Two of these stand either side of a caster wheel on a goods robot and carry its axle from the fork's top plate. Eight a year.

Measured in mm from the swivel axis at the top plate's upper face, x to the rear and y up:
- the top plate is 6 thick and runs from x = -24 to 30; its side edge meets this part's inner face
- the axle is an M8 bolt at (48, -105), with spacers of 12 diameter against the inner face
- the inner faces of the pair stand 62 apart, round a tyre 48 wide
- the floor is at y = -200

A pair carries 520 N upward, and 200 N sideways when the wheel scrubs round.

Upward load runs along the leg and hardly stresses it. The sideways scrub sets the thickness. With 100 N a leg at the axle, 99 below the top plate, the leg bends by 9.9 N m. At 54 x 4 the modulus is 54 x 4² / 6 = 144 mm³, so a simple cantilever sees 69 MPa. I take 4 mm S355, laser cut, which welds to the top plate.

The upper 30 mm keeps the full 54 width, so the weld is as long as the top plate allows. Below that, two straight edges run back to an eye of 16 radius round the axle. The leg thus narrows as the bending falls.

The 8.4 hole fits the M8 bolt and leaves 11.8 of steel round it, wider than the spacer's face. The eye ends 79 above the floor, far above any sill. The leg is flat, so the same piece serves both sides.

The model, in build123d:

```python
"""Fork leg. x points to the rear and y up, from the swivel axis at the top plate's upper face."""

from build123d import *

UP = (0, 0, 1)
ON_BASE = (Align.CENTER, Align.CENTER, Align.MIN)
TRAIL = 48
CASTER_D = 190
FORK_TOP = 200
FORK_T = 4
FORK_FRONT = -24
FORK_BACK = 30
FORK_EYE = 16


def seat(at, z=UP, x=None):
    """A place whose z and x axes point the given ways."""
    return Location(Plane(origin=at, x_dir=x, z_dir=z))


def boss(at, way, d, length, mode=Mode.ADD):
    with Locations(seat(at, way)):
        Cylinder(d / 2, length, align=ON_BASE, mode=mode)


def hole(at, way, d, depth):
    boss(at, way, d, depth, Mode.SUBTRACT)


def plate(outline, thickness, holes):
    """A flat piece on z = 0 with round holes (x, y, diameter)."""
    with BuildPart() as piece:
        extrude(outline, thickness, dir=UP)
        for x, y, d in holes:
            hole((x, y, 0), UP, d, thickness)
    return piece.part


FORK_DROP = FORK_TOP - CASTER_D / 2

with BuildSketch() as outline:
    with BuildLine():
        top = Polyline((FORK_FRONT, -30), (FORK_FRONT, 0), (FORK_BACK, 0), (FORK_BACK, -30))
        eye = CenterArc((TRAIL, -FORK_DROP), FORK_EYE, 215, 170)
        Line(top @ 0, eye @ 0)
        Line(top @ 1, eye @ 1)
    make_face()

result = plate(outline.sketch, FORK_T, [(TRAIL, -FORK_DROP, 8.4)])
```
